The plate holds a camera and a laser and tilts from 60° down to 90° up, together with its servo. Datum: tilt axis, x right, z up, facing -y.

- Servo: case y ±6.1, z -6.1 to 16.7. Ears x -5.1 to -2.6, holes at z -8.6 and 19.2, screwed from the left with 2 x 8 mm screws.
- Right-hand bearing: a 4.4 mm pin on the axis, x 16.2 to 18.6.
- Yoke arms: inner faces at x ±14. Below the axis, pass between them.
- Camera: 28 mm square, up to 8 mm thick, 20 g, fitted by hand.
- Laser board, 15 x 18.5 mm: glued on above the camera.
- Leads: the servo's, 3.3 x 1.1 mm, leaves at its lower end, at x 10, and must go out forward. Two 0.6 mm laser wires join it from behind.

Tools have two slides at most. 20,000 a year, indoors.

Fitting the camera flexes the clips, and that picks the material. Each arm is 1.3 mm thick and bends 0.7 mm at 9.3 mm from its root: 1.5 x 1.3 x 0.71 / 9.3² = 1.6 % strain, which ABS takes. The arms lean in by 1° to pinch the camera.

The plate is injection moulded, 35 x 37.5 x 2 mm, and lies against the servo's case. Below the axis it narrows to 26.4 mm to pass the arms. Two posts take the case between them with 0.1 mm at each end, and together with the bosses behind them they take the 5.5 mm of each screw that passes the ears. An eye with a 4.65 mm bore runs on the pin. Posts and eye use up the two slides, so the hooks are formed by core blades through slots in the plate.

The lead enters a notch on edge through a 2 mm mouth, then lies flat in 3.6 mm, between two prongs. A groove 0.8 mm deep brings the laser's wires down between plate and servo. The laser board is glued to the top edge.

The part in CadQuery (millimetres):

```python
"""Tilt plate."""

import math
import cadquery as cq

DRAFT = 1  # degrees, on deep moulded walls
SLOPE = math.tan(math.radians(DRAFT))
SHUT_OFF = 3  # degrees, on edges along which one half of a mould shuts on the other
LEAD_IN = 0.3
BLEND = 0.4  # rounded edges and roots of mouldings
FIT = 0.1  # clearance at each end of the servo's case
SCREW_PILOT = 1.6
SERVO_L = 22.8
SERVO_W = 12.2
SERVO_UP = 6.8  # case top above the ears' underside
SERVO_NOSE = 6.1  # output axis from the nearer end
SERVO_MID = SERVO_L / 2 - SERVO_NOSE  # from the axis to the case's middle
EAR_PITCH = 27.8
BOSS_H = 4
SPLINE_H = 3
SPLINE_TOP = SERVO_UP + BOSS_H + SPLINE_H
HUB_H = 3.9
HORN_T = 1.5
HORN_SOCKET = 2.8
HORN_FACE = SPLINE_TOP + HUB_H - HORN_SOCKET  # from the ears' underside
ARM_OUT = 16
PIN_D = 4.4
PIN_BOSS = (7, 0.2)
PLATE_W = 35
PLATE_H = 37.5
PLATE_T = 2
PLATE_R = 8
PLATE_X = 0.5  # its middle, from midway between the yoke's arms
PLATE_TOP = 27.8
PLATE_BOTTOM = PLATE_TOP - PLATE_H
PLATE_STEP = 0.2  # where it narrows to pass between the arms
PLATE_BACK = -SERVO_W / 2
PLATE_FACE = PLATE_BACK - PLATE_T
TONGUE = (-13.6, 12.8)
CAMERA = 28  # the square camera, cased or a bare board, that the clips are made for
CLIP_GAP = CAMERA - 0.1  # at the root; the arms lean in, and pinch it at any thickness
CLIP_T = 1.3
CLIP_W = 15.2  # at the root; both edges lean by the shut-off angle, to 14 at the tip
CLIP_L = 11.3
CLIP_Z = 10.5
HOOK = (0.5, 2)  # depth, length
SLOT = (3.2, CLIP_W)
LIP_T = 1.2
LIP_H = 2.5
TOP_LIP = (PLATE_X, 25.8, 15)  # x, z, length
LOW_LIP = (-1.8, -6.6, 7.5)
NOTCH = (8.7, 3.6, 3.9)  # x, width, depth: leads the tilt lead and the laser's wires out in front of the yoke's arm
NOTCH_MOUTH = (2, 0.7)  # width, depth: the lead goes in on edge and lies flat behind it
WIRE_GROOVE = (1.6, 0.8, 20)  # width, depth, upper end: the tilt servo covers it and holds the laser's wires in
PRONG = (1.6, 2, 4)
EAR_SEAT = HORN_FACE - HORN_T - ARM_OUT  # the posts' face
POST_T = 2.6
POST_R = (EAR_PITCH - SERVO_L) / 2 - FIT  # the posts take the servo's case between them
POST_BOSS = (4.2, 3)  # takes the whole ear screw
POST_FOOT = 26.5  # top of the upper post's root
EYE_IN = ARM_OUT + PIN_BOSS[1] + 0.4  # end play
EYE_OUT = PLATE_X + PLATE_W / 2
EYE_R = 4.5
EYE_HOLE = PIN_D + 0.25
EYE_FOOT = 11.5
EAR_HOLES = (SERVO_MID - EAR_PITCH / 2, SERVO_MID + EAR_PITCH / 2)  # from the output axis, along the case
EYE_FLANK = cq.Plane(origin=(EYE_IN - SERVO_W / 2 * SLOPE, PLATE_BACK, 0), xDir=(0, 0, 1), normal=(1, -SLOPE, 0))
SLOTS = [(PLATE_X + side * (CLIP_GAP - SLOT[0]) / 2, CLIP_Z) for side in (-1, 1)]


def clip_arm():
    """One clip arm with its hook, on the +x side of the plate's middle. It leans in by the draft."""
    root, deep, long = CLIP_GAP / 2, *HOOK
    neck, tip = root - (CLIP_L - long) * SLOPE, root - CLIP_L * SLOPE
    sides = cq.Workplane("XZ").rect(PLATE_W, CLIP_W).extrude(CLIP_L, taper=SHUT_OFF)
    return (
        cq.Workplane("XY")
        .polyline([(root, 0), (neck, long - CLIP_L), (neck - deep, long - CLIP_L), (neck - deep + 0.05, long - CLIP_L - 0.6),
                   (tip + 0.3, -CLIP_L), (tip + CLIP_T, -CLIP_L), (root + CLIP_T, 0)])
        .close()
        .extrude(CLIP_W, both=True)
        .intersect(sides)
    )


def lug(x, centre, radius, low, high):
    """Side outline of a post or eye at x: a round end at centre, on a foot from low to high on the plate's back."""
    ends = []
    for foot, side in ((low, 1), (high, -1)):
        way = math.atan2(foot - centre, PLATE_BACK) + side * math.acos(radius / math.hypot(PLATE_BACK, foot - centre))
        ends.append((radius * math.cos(way), centre + radius * math.sin(way)))
    return (
        cq.Workplane("YZ", origin=(x, 0, 0))
        .moveTo(*ends[0])
        .threePointArc((radius, centre), ends[1])
        .lineTo(PLATE_BACK, high)
        .lineTo(PLATE_BACK, low)
        .close()
    )


def wire_groove():
    """The way of the laser's wires down the plate's back, to the notch."""
    wide, deep, top = WIRE_GROOVE
    low = PLATE_BOTTOM + NOTCH[2] / 2
    return cq.Workplane("XZ", origin=(NOTCH[0], PLATE_BACK, (top + low) / 2)).slot2D(top - low, wide, 90).extrude(deep)


left, right = PLATE_X - PLATE_W / 2, PLATE_X + PLATE_W / 2
notch_x, notch_w, notch_d = NOTCH

eye = (
    lug(EYE_OUT, 0, EYE_R, PLATE_STEP, EYE_FOOT)
    .extrude(ARM_OUT - EYE_OUT)
    .cut(cq.Workplane(EYE_FLANK).rect(40, 40).extrude(-PLATE_T))
    .faces(">X")
    .workplane(origin=(0, 0, 0))
    .cskHole(EYE_HOLE, EYE_HOLE + 0.4, 82)
)

outline = (
    cq.Sketch()
    .polygon([(left, PLATE_TOP), (left, PLATE_STEP), (TONGUE[0], PLATE_STEP), (TONGUE[0], PLATE_BOTTOM), (TONGUE[1], PLATE_BOTTOM),
              (TONGUE[1], PLATE_STEP), (right, PLATE_STEP), (right, PLATE_TOP), (left, PLATE_TOP)])
    .vertices(">Y")
    .fillet(PLATE_R)
    .reset()
    .vertices("<Y")
    .fillet(1)
    .reset()
    .vertices(cq.selectors.BoxSelector((left - 0.1, PLATE_STEP - 0.1, -1), (TONGUE[1] + 0.1, PLATE_STEP + 0.1, 1)))
    .fillet(0.8)
    .reset()
)
plate = (
    cq.Workplane("XZ", origin=(0, PLATE_BACK, 0))
    .placeSketch(outline)
    .extrude(PLATE_T, taper=DRAFT)
    .faces("<Y")
    .edges()
    .fillet(BLEND)
)

# slots that free the hooks, and the cable notch
slots = cq.Workplane("XZ", origin=(0, PLATE_BACK, 0)).pushPoints(SLOTS).rect(*SLOT).extrude(PLATE_T)
notch = (
    cq.Workplane("XZ", origin=(notch_x, PLATE_BACK, PLATE_BOTTOM + (notch_d + NOTCH_MOUTH[1]) / 2))
    .rect(notch_w, notch_d - NOTCH_MOUTH[1])
    .extrude(PLATE_T)
    .edges("|Y")
    .fillet(BLEND)
)
mouth = cq.Workplane("XZ", origin=(notch_x, PLATE_BACK, PLATE_BOTTOM)).rect(NOTCH_MOUTH[0], notch_d).extrude(PLATE_T)
plate = plate.cut(slots).cut(notch).cut(mouth).cut(wire_groove())

for turn in (0, 180):
    plate = plate.union(clip_arm().rotate((0, 0, 0), (0, 1, 0), turn).translate((PLATE_X, PLATE_FACE, CLIP_Z)))

for x, z, length in (TOP_LIP, LOW_LIP):
    lip = (
        cq.Workplane("XZ", origin=(x, PLATE_FACE, z))
        .rect(length, LIP_T)
        .extrude(LIP_H, taper=2 * DRAFT)
        .faces("<Y")
        .edges("|X")
        .chamfer(LEAD_IN)
    )
    plate = plate.union(lip)

prong = cq.Sketch().rect(PRONG[0], PRONG[1]).vertices().fillet(0.5).reset()
for side in (-1, 1):
    plate = plate.union(
        cq.Workplane("XZ", origin=(notch_x + side * (notch_w + PRONG[0] + 0.2) / 2, PLATE_FACE, PLATE_BOTTOM + notch_d / 2))
        .placeSketch(prong)
        .extrude(PRONG[2], taper=2 * DRAFT)
        .faces("<Y")
        .edges()
        .chamfer(LEAD_IN)
    )

# posts for the servo's ears
bosses = (
    cq.Workplane("YZ", origin=(EAR_SEAT + POST_T, 0, 0))
    .pushPoints([(0, z) for z in EAR_HOLES])
    .circle(POST_BOSS[0] / 2)
    .extrude(POST_BOSS[1], taper=DRAFT)
)
posts = (
    lug(EAR_SEAT, EAR_HOLES[0], POST_R, PLATE_BOTTOM, EAR_HOLES[0] + POST_R)
    .extrude(POST_T)
    .union(lug(EAR_SEAT, EAR_HOLES[1], POST_R, EAR_HOLES[1] - POST_R, POST_FOOT).extrude(POST_T))
    .union(bosses)
    .faces("<X")
    .workplane(origin=(0, 0, 0))
    .pushPoints([(0, z) for z in EAR_HOLES])
    .cskHole(SCREW_PILOT, SCREW_PILOT + 0.4, 82, POST_T + POST_BOSS[1])
)

result = plate.union(posts).union(eye)
```
